Please design the support for the free end of a scrubbing roller. It hangs from the end of a plastic bar that runs above the roller, and operators take it off to change the sponge.

Datum: the roller's axis, at the shoulder where its journal begins. The journal is 4.85 in diameter and 9.3 long. The bar is 10 wide; its middle lies 3.5 towards the wafer's side, and it reaches from 18 to 44 above the axis. Its end face is 2.3 beyond the datum and has an M4 thread, 35 above the axis.

In use the wafer's surface may come within 8.2 below the axis. When parked, a wall stands 11.9 to one side, and the wafer's way out is 18 to the other. Lowered by mistake on a thick mask, the roller pushes this end up with about 45 N. Speed 400 rpm, wet with dilute ammonia or peroxide. 40 a year.

One screw should free the roller, but one screw alone lets a bracket turn and slip. So the bracket hooks over the bar's end: a recess 2 deep and 26.05 high takes the bar between two ledges, and a single M4 screw holds it there. The upward push goes into the lower ledge, 45 N over 2 × 10 mm, or 2.3 MPa. The screw clamps, and takes the slight tilt.

PVDF resists the chemistry and serves as the bearing itself. The journal runs in a plain bore of 5 with 0.15 of play; 45 N over 4.85 × 9 mm is 1.0 MPa.

The body is milled from plate, 14 wide, 52 high and 10 thick. Recess and bore are cut in one set-up, so the roller stays parallel to the bar. The foot ends 5 below the axis, which leaves 3.2 above the wafer at the lowest setting. Parked, it clears the wall by 6.6.

The part in FreeCAD (millimetres):

```python
"""End bracket. Hooks over the spray bar's end; with its one screw out, the roller comes away. Its foot is no lower than the roller's core, which is 10 in diameter.

x points to the wall, y up, and z along the roller's axis, away from the roller. The axis lies at x = 10.5, y = -14;
z = 0 is the bracket's inner face, 0.3 beyond the shoulder where the journal begins."""

import FreeCAD as App
import Part
from FreeCAD import Vector

CHUCK_TOP = 281
PLASTIC_FIT = -0.05
LIFT = 25
BRUSH_D = 20
BRUSH_OFFSET, ROLLER_OFFSET = 7, 10.5  # x of the spray bar's middle, and of the roller's axis
HEAD_Z = 330
ROLLER_Z = CHUCK_TOP + BRUSH_D / 2 + LIFT - HEAD_Z  # y of the roller's axis
SPRAY_BAR, SPRAY_BAR_Z = (10, -6, 20), 10  # width, and underside and top from its bore
BRACKET_W = 14
BRACKET_T = 10
BRACKET_FOOT = 5
BRACKET_HOOK = (2, 3)
BRACKET_SCREW_Y = 11
OUTER_JOURNAL_D = 5
METRIC = {2: (0.4, 2.4, 3.8, 1.5, 4, 1.6), 3: (0.5, 3.4, 5.5, 2.5, 5.5, 2.4), 4: (0.7, 4.5, 7, 3, 7, 3.2), 5: (0.8, 5.5, 8.5, 4, 8, 4.7),
          6: (1, 6.6, 10, 5, 10, 5.2), 8: (1.25, 9, 13, 6, 13, 6.8)}


def disc(d, z0, z1, at=(0, 0)):
    return Part.makeCylinder(d / 2, z1 - z0, Vector(at[0], at[1], z0))


def block(x0, x1, y0, y1, z0, z1):
    return Part.makeBox(x1 - x0, y1 - y0, z1 - z0, Vector(x0, y0, z0))


def pad(w, h, r, z0, z1, at=(0, 0)):
    """A prism with round corners."""
    x, y = at
    prism = block(x - w / 2, x + w / 2, y - h / 2, y + h / 2, z0, z1)
    return prism.makeFillet(r, [e for e in prism.Edges if e.BoundBox.ZLength > (z1 - z0) / 2])


ROLLER_AT = (ROLLER_OFFSET, ROLLER_Z)
SPRAY_BAR_AT = (BRUSH_OFFSET, SPRAY_BAR_Z)

(_, low, high), (deep, over) = SPRAY_BAR, BRACKET_HOOK
foot, top = ROLLER_Z - BRACKET_FOOT, SPRAY_BAR_Z + high + over
bracket = pad(BRACKET_W, top - foot, 3, 0, BRACKET_T, ((BRUSH_OFFSET + ROLLER_OFFSET) / 2, (foot + top) / 2))
spray_bar = block(-BRACKET_W, BRACKET_W, low + PLASTIC_FIT, high, 0, deep)
bracket = bracket.cut(spray_bar.translated(Vector(*SPRAY_BAR_AT, 0)))
bracket = bracket.cut(disc(OUTER_JOURNAL_D, 0, BRACKET_T, ROLLER_AT))
bracket = bracket.cut(disc(METRIC[4][1], 0, BRACKET_T, (BRUSH_OFFSET, SPRAY_BAR_Z + BRACKET_SCREW_Y)))

result = bracket.removeSplitter()
Part.show(result)
```
